Please draw the rear half of a greeter robot's head shell, needed 40 times a year. No mould money. It comes off backward so that staff can reach the camera leads.

Datum: the middle of the ear axis, y to the rear, z up. The egg is 200 mm wide, runs from z = −143 to 129 and reaches y = 108. The front half meets you at y = 0. Its visor, 2 mm thick, is glued to that half alone, and the visor's tips lie over your sides, above the ears, as far back as y = 46.

Ear rings 102 mm across seat at x = ±90. Their screws, 2.9 mm on a 23 mm radius at 45°, pass through the shell into an inner frame whose pads stand at x = ±87.5. The leads of the ear lights need a 10 mm hole on the ear axis. On the crown sits a microphone cap with a groove 39 mm across between z = 122.8 and 126, and 44 mm flanges above and below it.

The neck is a 56 mm tube, its axis at y = 12 and its top at z = −114. The head nods ±20° about y = 12, z = −90. Expect knocks from hands, nothing more.

An egg-shaped half shell with seats inside suits powder printing, so this is PA12 with a 2.5 mm wall, filled, sanded and painted pink.

It needs no screws of its own. At each side the egg is cut back to a flat seat at x = 90, and the 2.5 mm wall there fills the space between ear ring and frame pad. The ear's screws pass through two 3.3 mm holes a side and clamp the shell. With the ears off, it slides away, and the visor's tips spring aside to let it pass.

At the crown the wall becomes a flat 3 mm lip with half of a 39.4 mm hole. It enters the cap's 3.2 mm groove, so closing the two halves traps the microphones' cap without glue.

The mouth for the neck is 61 mm wide, 2.5 mm clear on each side, and runs back to y = 54 so that the head can nod. The edge stops 0.15 mm short of the parting plane, which leaves an even 0.3 mm seam with the front.

CAD program (FreeCAD, mm):

```python
"""Head back, drawn where it stands on the robot: the origin is on the floor, and the middle of the ear axis is at y = 10, z = 1420."""

import math
import FreeCAD as App
import Part
from FreeCAD import Vector

X = Vector(1, 0, 0)
Z = Vector(0, 0, 1)
SIDES = (1, -1)  # left, right


def circle_of(r, count, start=0.0):
    return [(r * math.cos(a), r * math.sin(a)) for k in range(count) for a in [math.radians(start + 360 * k / count)]]


CLEAR = {2.2: 2.5, 2.5: 2.9, 2.9: 3.3, 3: 3.4, 4: 4.5, 5: 5.5, 6: 6.6, 8: 9.0}
SHELL_WALL = 2.5
SEAM = 0.3
PITCH_Z = 1330
HEAD = [
    (1277, 16, -34, -2, 2), (1283, 34, -49, 24, 2), (1295, 50, -63, 50, 2), (1314, 66, -78, 71, 2), (1350, 85, -98, 92, 2), (1380, 94, -106, 106, 2),
    (1420, 100, -108, 116, 2), (1455, 98, -103, 118, 2), (1488, 89, -88, 112, 2), (1520, 68, -63, 89, 2), (1540, 42, -34, 58, 2), (1549, 14, -5, 25, 2)]
HEAD_MOUTH = (61, -29, 64)  # width, front and back of the neck's opening
EAR_X = 90
EAR_Y = 10
EAR_Z = 1420
EAR_R = 51
EAR_WAY = 10
EAR_SCREWS = circle_of(23, 4, 45)
CROWN_Z = 1546
MIC_D = 44
MIC_GROOVE = 39


def boss(starts, way, d, length):
    return [Part.makeCylinder(d / 2, length, Vector(*at), way) for at in starts]


def drill(shape, starts, way, d, depth):
    return shape.cut(boss(starts, way, d, depth))


def even(rows, count):
    """Rows at even steps, on curves that pass through the given ones and never overshoot."""
    steps = [math.hypot(b[0] - a[0], max(abs(v - u) for u, v in zip(a[1:4], b[1:4]))) for a, b in zip(rows, rows[1:])]
    rates = [[(v - u) / h for u, v in zip(a, b)] for a, b, h in zip(rows, rows[1:], steps)]
    slopes = [rates[0], *([2 * p * q / (p + q) if p * q > 0 else 0 for p, q in zip(a, b)] for a, b in zip(rates, rates[1:])), rates[-1]]
    out = []
    for i in range(count):
        s, k = i * sum(steps) / (count - 1), 0
        while k < len(steps) - 1 and s > steps[k]:
            s, k = s - steps[k], k + 1
        t, h = s / steps[k], steps[k]
        out.append([(1 + 2 * t) * (1 - t) ** 2 * a + t * (1 - t) ** 2 * h * p + t * t * (3 - 2 * t) * b + t * t * (t - 1) * h * q
                    for a, b, p, q in zip(rows[k], rows[k + 1], slopes[k], slopes[k + 1])])
    return out


def oval(z, half, front, back, fullness, start, count=32):
    """A level section: an ellipse at fullness 2, nearly a rectangle at 5."""
    points = []
    for c, s in circle_of(1, count, start):
        r = (abs(c) ** fullness + abs(s) ** fullness) ** (-1 / fullness)
        points.append(Vector(half * r * c, (front + back) / 2 + (back - front) / 2 * r * s, z))
    curve = Part.BSplineCurve()
    curve.interpolate(Points=points, PeriodicFlag=True, Parameters=[float(k) for k in range(count + 1)])
    return Part.Wire([curve.toShape()])


def flowing(rows, count, start=90):
    """The smooth solid through rows (z, half width, front, back, fullness)."""
    return Part.makeLoft([oval(*row, start) for row in even(rows, count)], True, False, False, 8)


def head_body(grow=0.0):
    """The egg, grown or shrunk by so much all round."""
    middle, tall = (HEAD[0][0] + HEAD[-1][0]) / 2, (HEAD[-1][0] - HEAD[0][0]) / 2
    _, half, front, back, _ = max(HEAD, key=lambda row: row[1])
    mid, deep = (front + back) / 2, 1 + 2 * grow / (back - front)
    return flowing([(middle + (z - middle) * (1 + grow / tall), a * (1 + grow / half), mid + (f - mid) * deep, mid + (b - mid) * deep, n) for z, a, f, b, n in HEAD], 26)


def ear_points(x, points):
    return [(x, EAR_Y + u, EAR_Z + v) for u, v in points]


def head_mouth():
    width, front, back = HEAD_MOUTH
    r = width / 2
    a, b = front + r, back - r
    outline = Part.Wire([
        Part.LineSegment(Vector(r, a, PITCH_Z), Vector(r, b, PITCH_Z)).toShape(),
        Part.Arc(Vector(r, b, PITCH_Z), Vector(0, back, PITCH_Z), Vector(-r, b, PITCH_Z)).toShape(),
        Part.LineSegment(Vector(-r, b, PITCH_Z), Vector(-r, a, PITCH_Z)).toShape(),
        Part.Arc(Vector(-r, a, PITCH_Z), Vector(0, front, PITCH_Z), Vector(r, a, PITCH_Z)).toShape()])
    return Part.Face(outline).extrude(Vector(0, 0, -70))


def head_shell():
    room = head_body(-SHELL_WALL)
    for s in SIDES:
        room = drill(room, ear_points(s * (EAR_X - SHELL_WALL), [(0, 0)]), X * s, 2 * (EAR_R + SHELL_WALL), 20)
    room = drill(room, [(0, EAR_Y, CROWN_Z - 3)], Z, 80, 10)

    # the ear bosses stand out past the egg, and the ears' seats then trim both to EAR_X
    shell = head_body().fuse(boss(ear_points(-EAR_X - 15, [(0, 0)]), X, 2 * EAR_R - 2, 2 * (EAR_X + 15)))
    shell = shell.cut(room)
    for s in SIDES:
        shell = drill(shell, ear_points(s * EAR_X, [(0, 0)]), X * s, 2 * EAR_R + 0.6, 20)
    shell = drill(shell, ear_points(-EAR_X, EAR_SCREWS), X, CLEAR[2.9], 2 * EAR_X)
    shell = drill(shell, ear_points(-EAR_X, [(0, 0)]), X, EAR_WAY, 2 * EAR_X)
    shell = drill(shell, [(0, EAR_Y, CROWN_Z)], Z, MIC_D + 0.6, 10)
    shell = drill(shell, [(0, EAR_Y, CROWN_Z)], Z * -1, MIC_GROOVE + 0.4, 10)
    return shell.cut(head_mouth())


seam_y = EAR_Y + SEAM / 2
back = head_shell().common(Part.makeBox(300, 150 - seam_y, 400, Vector(-150, seam_y, 1200)))

result = back
Part.show(result)
```
